This is the pushing edge along a combat robot's nose. It meets other robots first, and should be quick to replace.

It mounts on the front of a row of aluminium rails, 564 mm wide overall and 25.4 mm high. The two outer rails, each 50.8 mm wide, are open at their front ends. Datum: the middle of the rails' front face, 65.6 mm above the floor. M6 threaded inserts sit there at x = ±60 and ±175, with heads standing 1.5 mm proud. Beneath the rails, 14 mm back from the insert heads, is a thin steel tube between 26 and 51 mm above the floor; cover it.

Pushing brings 360 N to the lower edge, on a contact at least 150 mm wide. Stay 15 mm clear of the floor and within 30 mm ahead of the rails. One a year.

One folded sheet can do both jobs: cover what lies behind it and push. I use 2.28 mm aluminium 5052-H32, which folds without cracking at a 3 mm inside radius and is light. It is laser-cut and folded once.

The flat part covers the rails' whole front over 564 mm, and so closes the outer rails' open ends. Below the rails a 30 mm lip turns 25° forward. It ends 22 mm above the floor, which hides the steel tube completely.

A push of 360 N at the lip bends the sheet about the screw line, 43 mm higher: 15.5 N m on 150 mm of width, less two screw holes, gives 131 MPa, against a yield of about 190. A narrow corner hitting it harder will dent it. Then four M6 screws through 6.6 mm holes release it.

The part in CadQuery (millimetres):

```python
"""Scoop. The origin is the middle of the screw line on the sheet's back, 1.5 mm ahead of the rails' front face; y points up and z ahead."""

import math
import cadquery as cq

RAIL_H = 25.4
STOUT = 2.28
CLEAR = {3: 3.4, 4: 4.5, 5: 5.5, 6: 6.6, 8: 9, 10: 11}  # clearance holes


def sin(degrees):
    return math.sin(math.radians(degrees))


def cos(degrees):
    return math.cos(math.radians(degrees))


FRAME_X = 282
SCOOP_FLAT, SCOOP_LIP, SCOOP_ANGLE, SCOOP_R = 16, 30, 25, 3
SCOOP_SCREW_X = (-175, -60, 60, 175)

# the sheet's corners at the bend and at the lip's end, as (y, z)
miter = STOUT / 2 * sin(SCOOP_ANGLE / 2) / cos(SCOOP_ANGLE / 2)
outer = (-SCOOP_FLAT - miter, 0)
inner = (-SCOOP_FLAT + miter, STOUT)
lip_y = -SCOOP_FLAT - SCOOP_LIP * cos(SCOOP_ANGLE)
lip_z = STOUT / 2 + SCOOP_LIP * sin(SCOOP_ANGLE)
across_y, across_z = STOUT / 2 * sin(SCOOP_ANGLE), STOUT / 2 * cos(SCOOP_ANGLE)

scoop = (
    cq.Workplane("YZ", origin=(-FRAME_X, 0, 0))
    .polyline([
        (RAIL_H / 2, 0),
        outer,
        (lip_y - across_y, lip_z - across_z),
        (lip_y + across_y, lip_z + across_z),
        inner,
        (RAIL_H / 2, STOUT),
    ])
    .close()
    .extrude(2 * FRAME_X)
)

# the bend
scoop = scoop.edges(cq.selectors.NearestToPointSelector((0, *inner))).fillet(SCOOP_R)
scoop = scoop.edges(cq.selectors.NearestToPointSelector((0, *outer))).fillet(SCOOP_R + STOUT)

# screw holes
screws = (
    cq.Workplane("XY")
    .pushPoints([(x, 0) for x in SCOOP_SCREW_X])
    .circle(CLEAR[6] / 2)
    .extrude(STOUT)
)

result = scoop.cut(screws)
```
